On a pallet truck, two arms hold the control console. Each is bolted flat to a fixed side wall, then reaches forward over a second wall that rises 120 mm beside it. Both walls have their outer faces in one plane, so the arm would rub. This part spaces it out.

- Bolts: three M10 in an upright row, 71 mm apart.
- Arm foot: 61 mm wide, from 35 mm ahead of the bolts to 26 mm behind.
- Gap needed between arm and rising wall: at least 2.5 mm. The truck's width allows 5.
- Load: half of a 20 kg console, hung forward of the bolts, and people leaning on it.
- 400 a year.

The rising wall needs 2.5 mm, so a shim of 3.04 mm sheet gives the gap with a little over for paint. It is S235, laser cut and flat.

One long plate takes all three bolts, where loose washers would have to be held in place while the arm is offered up. It also gives the arm a broad seat. At 46 x 190 mm it reaches 24 mm past the end bolts, so a person leaning on the console presses on plate and not on the bolts' edges.

It is narrower than the arm's 61 mm foot and stays hidden behind it. The three 11 mm holes clear the M10 bolts. Their clamping carries the console by friction through the shim, which is only squeezed. It has no front or back, so one part serves both sides.

CAD program (build123d, mm):

```python
"""Arm shim, drawn at its place in the truck.

x runs back from the wall that faces the load, and z up from the floor; y = 0 is the shim's own middle plane.
"""

from functools import cache
from build123d import *

SHEET = 3.04
CLEAR = {3: 3.4, 4: 4.5, 5: 5.5, 6: 6.6, 8: 9, 10: 11, 12: 13.5}  # clearance holes
ARM_BOLT_X = 375
ARM_BOLTS_Z = (602, 673, 744)


def openings(d, *centres):
    with Locations(*centres):
        Circle(d / 2, mode=Mode.SUBTRACT)


@cache
def make_arm_shim():  # it lets the rising side wall pass the arm
    with BuildPart() as shim:
        with BuildSketch(Plane.XZ):
            with Locations((ARM_BOLT_X, ARM_BOLTS_Z[1])):
                RectangleRounded(46, 190, 6)
            openings(CLEAR[10], *[(ARM_BOLT_X, z) for z in ARM_BOLTS_Z])
        extrude(amount=SHEET / 2, both=True)
    return shim.part


result = make_arm_shim()
```
